- Purpose: cover the window in the back of a teaching robot's upper arm, yet leave some of the moving links in view for lessons.
- The arm is a folded channel, 41 mm wide outside. Its sides may spring open by a few tenths of a millimetre.
- Datum: the channel's flat back and the centre of the window, which is 17 mm wide and 56 mm long.
- Each side of the channel has two M3 threaded holes, 14 mm in from the back and 22 mm either way from the window's centre.
- Leads hang close by, so nothing may stand out to catch them.
- Load: handling only. It swings with the arm.
- Dry indoor use, in plain sight.
- Quantity: 300 a year.

The fixing holes are in the channel's sides, so the cover is a cap with two skirts. At 300 a year I mill it from a 6061-T6 block, which needs no forming tool and gives a clean rounded rim. The channel is open at both ends, so the cutter runs straight through.

Outside it measures 47 × 66 mm, which overlaps the 56 mm window by 5 mm at each end. The channel is 41.6 mm wide, leaving 0.3 mm a side for spring-back, with 0.5 mm chamfers at its mouth to start it over the arm.

That makes the skirts 2.7 mm thick. The M3 countersinks are 1.7 mm deep, so the heads sit flush and 1 mm of metal stays under them. The skirts reach 22 mm down, 8 mm past the screws. A 16 × 30 mm slot through the 3 mm face shows the links, and its edge is bevelled 0.5 mm.

The model, in CadQuery:

```python
"""Cover. z = 0 lies on the arm's back."""

import cadquery as cq

CLEAR = {3: 3.4, 4: 4.5, 6: 6.6}
SINK = {3: 6.8, 4: 9}
ARM_W = 41
COVER_W = 47
COVER_L = 66
COVER_T = 3
COVER_EDGE = 2
COVER_SKIRT, COVER_SCREW_DOWN, COVER_SCREW_PITCH = 22, 14, 44
COVER_GAP, COVER_LEAD = 0.6, 0.5  # room for the spring-back of the arm's sides
SLOT_W, SLOT_L, SLOT_BEVEL = 16, 30, 0.5


def sunk(body, plane, points, size, depth):
    """The holes of ISO 10642 countersunk screws, at the points of the plane."""
    return (
        body.copyWorkplane(cq.Workplane(plane))
        .pushPoints(points)
        .cskHole(CLEAR[size], SINK[size], 90, depth)
    )


base = cq.Workplane("XY", origin=(0, 0, -COVER_SKIRT))

cover = (
    base.box(COVER_W, COVER_L, COVER_SKIRT + COVER_T, centered=(True, True, False))
    .edges("|Z")
    .fillet(COVER_EDGE)
    .faces(">Z")
    .edges()
    .fillet(COVER_EDGE)
    .cut(base.box(ARM_W + COVER_GAP, COVER_L, COVER_SKIRT, centered=(True, True, False), combine=False))
)
cover = (
    cover.faces("<Z")
    .edges("|Y")
    .filter(lambda e: abs(e.Center().x) < COVER_W / 2 - 1)
    .chamfer(COVER_LEAD)
)

cover = cover.cut(cq.Workplane("XY").slot2D(SLOT_L, SLOT_W, 90).extrude(COVER_T))
cover = (
    cover.faces(">Z")
    .edges(cq.selectors.BoxSelector((-SLOT_W, -SLOT_L, 0), (SLOT_W, SLOT_L, 2 * COVER_T)))
    .chamfer(SLOT_BEVEL)
)

for s in (-1, 1):
    side = cq.Plane(origin=(s * COVER_W / 2, 0, -COVER_SCREW_DOWN), xDir=(0, 1, 0), normal=(s, 0, 0))
    cover = sunk(cover, side, [(t * COVER_SCREW_PITCH / 2, 0) for t in (-1, 1)], 3, COVER_T + 1)

result = cover
```
